Three of these hold a removable resin socket, worn against the skin of a forearm stump, inside the outer shell of a prosthesis. Each gives the thread for an M4 × 6 countersunk screw that comes in from outside. At that spot the socket has 3.8 mm between the skin-side seat level and the outer face that meets the shell, and the part may stand proud of neither. The screw's tip stops 0.7 mm short of the seat level. When the wearer lifts a load, one fixing may have to take a pull of up to 400 N outward. Sweat reaches it all day. The workshop needs 300 a year.

A thread cut in 3.8 mm of resin would not last through repeated refits, so a metal nut goes in from the skin side, where the screw pulls it against its seat. It is of 316L stainless. 303 turns and taps better, but its sulphides make it pit in salty sweat and give off nickel, which can bring on a rash in the skin beside it. 316L resists both far better; it cuts more slowly, which matters little at 300 a year. It also seizes more readily on a stainless screw, so the screw's thread gets a little PTFE grease at each fitting, once the nut's adhesive has set.

The flange is 9 mm across and 0.8 mm thick. Over the 6 mm hole it bears on about 35 mm² of resin: 400 / 35 = 11 MPa. The body is 5.9 mm, with 0.1 mm left for adhesive. This takes none of the 400 N, but it has to stop the nut turning and keep it from being pushed out toward the skin while the screw is started.

The whole nut is 3.7 mm long, 0.1 mm less than the wall, so the socket and not the nut meets the shell. It is tapped right through, and the screw gets 3 mm of thread.

CAD program (CadQuery, mm):

```python
"""Socket nut, turned from 316L stainless steel."""

import cadquery as cq

M4 = 4
RUN = 0.1  # play of a running or bonded fit
LEAD_IN = 0.3
SOCKET_LAND_R = 31.6
NUT_FACE_R, NUT_D, NUT_FLANGE_D, NUT_FLANGE_T = 27.8, 6, 9, 0.8  # the nut sits in the socket's wall, its flange sunk below the skin-side surface, and the screw ends 0.7 short of the flange's face


def turned(profile):
    """A solid of revolution about z from corners (r, z)."""
    return cq.Workplane("XZ").polyline(profile).close().revolve(360, (0, 0), (0, 1))


def headed(head_d, head_t, d, length):
    """Half section of a pin with a flat head on z = 0."""
    return [(0, 0), (head_d / 2 - LEAD_IN, 0), (head_d / 2, LEAD_IN), (head_d / 2, head_t), (d / 2, head_t), (d / 2, length - LEAD_IN), (d / 2 - LEAD_IN, length), (0, length)]


SOCKET_NUT = headed(NUT_FLANGE_D, NUT_FLANGE_T, NUT_D - RUN, SOCKET_LAND_R - NUT_FACE_R - RUN)
profile = SOCKET_NUT
bore = M4

sleeve = turned(profile).cut(cq.Workplane("XY").circle(bore / 2).extrude(SOCKET_LAND_R - NUT_FACE_R, both=True))

result = sleeve
```
